Close the back of a modem case on a small drone. Whoever services the modem should have it open in seconds and lose as few small parts as possible.

Measure down from the middle of the case's top edge. The case hangs under a flat circuit board, which lies on that edge and reaches back over your part. The case is 35 mm wide and 58.5 mm high outside, with 1.6 mm walls and a flat rim. A boss level with the rim stands on the centre line 49.5 mm down, with a pilot hole for a 2.2 mm tapping screw. Inside, the tallest plugs end 2.8 mm short of the rim. Their leads go out through notches in the side walls, which are open at the rim; the nearest lead lies 2.2 mm short of it. A flat camera ribbon, 12.5 mm wide, comes in through your part 2.8 mm below the top edge and must not be pinched or cut.

It hangs outdoors in the propellers' wash and sees splashes, but no load beyond handling. We need 25 each year.

Quick opening means one screw, so something else has to locate the lid. A rim on its inner face does that: 1.2 mm thick, 2 mm deep, and 0.3 mm a side smaller than the case's opening. It ends 0.8 mm short of the modem's plugs, and a small chamfer leads it in. The nearest lead is only 0.2 mm away, so the leads must be seated in their notches before the lid goes on.

The plate is 1.6 mm thick and 35 x 58.2 mm, with its outer edge chamfered. It covers the case's back except for the top 0.3 mm. The full 58.5 mm would leave no gap under the circuit board, and a sintered lid that comes out a little high would jam there. It is sintered in PA12, lying on its outer face.

A notch 14 mm wide and 3.7 mm deep, open at the top, passes through plate and rim. The ribbon lies in it with 0.75 mm on each side, and the lid comes away without unplugging it.

The 2.4 mm screw hole is over the boss. The top edge, 49.2 mm away, is held only by the rim and the plate's stiffness; for a part without load I accept that.

CAD program (build123d, mm):

```python
"""Pod lid. Rear cover of the pod, located by a rim and held by one screw. Its inner face is z = 0, the outside +z."""

from build123d import *

LEAD_IN = 0.3
SLIDE_FIT = 0.3  # a side, between sintered pieces
FRONT_RIBBON_W = 12.5
CUP_WALL = 1.2
POD_W = 35
POD_H = 58.5
POD_WALL = 1.6
POD_R = 2
POD_LID_SCREW_Z = -49.5
POD_LID_GAP = 0.3  # under the circuit board that reaches over the lid
POD_RIBBON_Z = -2.8

rim_w, rim_h = POD_W - 2 * (POD_WALL + SLIDE_FIT), POD_H - 2 * (POD_WALL + SLIDE_FIT)
with BuildPart() as lid:
    with BuildSketch(Plane((0, -(POD_H + POD_LID_GAP) / 2, 0))):  # only the top edge comes down
        RectangleRounded(POD_W, POD_H - POD_LID_GAP, POD_R)
    extrude(amount=POD_WALL)
    chamfer(lid.faces().sort_by(Axis.Z)[-1].edges(), 0.6)
    with BuildSketch(Plane((0, -POD_H / 2, 0))):
        RectangleRounded(rim_w, rim_h, 1.5)
        RectangleRounded(rim_w - 2 * CUP_WALL, rim_h - 2 * CUP_WALL, 0.5, mode=Mode.SUBTRACT)
    extrude(amount=-2)
    chamfer(lid.faces().sort_by(Axis.Z)[0].outer_wire().edges(), LEAD_IN)
    with BuildSketch():  # notch for the camera's ribbon
        RectangleRounded(FRONT_RIBBON_W + 1.5, 2 * (1.2 - POD_RIBBON_Z), 0.5)
    extrude(amount=3, both=True, mode=Mode.SUBTRACT)
    with Locations((0, POD_LID_SCREW_Z, POD_WALL)):
        Hole(2.4 / 2)

result = lid.part
```
